A 5.1 kg battery pack, 274 x 150 x 76 mm, lies flat in a plastic box under a cart that rolls over joints and thresholds all day. Small pads keep it from rattling.
- The gap is 2 mm under the battery and 2 mm between it and the steel cover, and may vary by half a millimetre.
- Four pads lie under the battery, 107 mm to each side of its centre and 55 mm to front and rear. Two lie above it, 107 mm to each side.
- One pad serves all six places.
- Pads must stay in place while the battery is lowered in by hand.
- Indoor use, with an occasional spill.
- Six a cart, 12,000 a year.

The pad has to fill a gap that varies and still press on the battery. Polyurethane foam 3 mm thick is squeezed by a third in the 2 mm gap, and still touches if the gap opens to 2.5.

Each pad measures 30 x 22 mm with 3 mm corners. The four lower ones share 4 x 660 = 2,640 mm², so the battery's 50 N presses on them with 19 kPa, before the push of the upper pair. Squeezed as far, the upper two push down half as hard as the lower four push up, so the battery lies midway if the foam bears 50 N / (2,640 - 1,320 mm²) = 38 kPa when squeezed by a third. The order must name that firmness: soft upholstery foam bears only a few kPa, and would go flat under the battery and leave the upper pair loose.

The foam is self-adhesive, so a pad stays where it is put while the battery goes in. A steel-rule die cuts it from sheet in one stroke, which suits 12,000 plain pieces a year.

CAD program (build123d, mm):

```python
"""Battery pad."""

import math
from build123d import *

FOAM_T = 3
UP = (0, 0, 1)


def oblong(x0, x1, y0, y1, r=0):
    return [(x0, y0, r), (x1, y0, r), (x1, y1, r), (x0, y1, r)]


def centred(x, y, w, h, r=0):
    return oblong(x - w / 2, x + w / 2, y - h / 2, y + h / 2, r)


def sides_at(corners, k):
    """The directions of the two sides that meet at corner k, and the angle between them."""
    before, here, after = [Vector(*corners[i % len(corners)][:2]) for i in (k - 1, k, k + 1)]
    a, b = (here - before).normalized(), (after - here).normalized()
    return a, b, math.atan2(a.cross(b).Z, a.dot(b))


def grown(corners, grow, least=0.3):
    """Corners (x, y) or (x, y, radius), anticlockwise and moved outward by grow."""
    if sum(a[0] * b[1] - b[0] * a[1] for a, b in zip(corners, corners[1:] + corners[:1])) < 0:
        corners = corners[::-1]
    moved = []
    for k, (x, y, *radius) in enumerate(corners):
        a, b, turn = sides_at(corners, k)
        step = grow / (1 + a.dot(b))
        moved.append((x + (a.Y + b.Y) * step, y - (a.X + b.X) * step, max(radius[0] + grow * math.copysign(1, turn), least) if any(radius) else 0))
    return moved


def contour(corners, z=0.0, grow=0.0):
    """The lines and arcs round corners, in order."""
    corners, spans, edges = grown(corners, grow, 0.01), [], []
    for k, (x, y, r) in enumerate(corners):
        a, b, turn = sides_at(corners, k)
        tip, reach = Vector(x, y, z), r * math.tan(abs(turn) / 2)
        spans.append((tip - a * reach, tip + (b - a).normalized() * (r / math.cos(turn / 2) - r) if r else tip, tip + b * reach, r))
    for (start, middle, end, r), following in zip(spans, spans[1:] + spans[:1]):
        edges += [Edge.make_three_point_arc(start, middle, end)] if r else []
        edges += [Edge.make_line(end, following[0])] if (following[0] - end).length > 1e-6 else []
    return edges


def outline(corners, z=0.0, grow=0.0):
    return Wire(contour(grown(corners, grow), z))


PAD_PLAN = centred(0, 0, 30, 22, 3)

with BuildPart() as pad:
    extrude(Face(outline(PAD_PLAN)), FOAM_T, UP)

result = pad.part
```
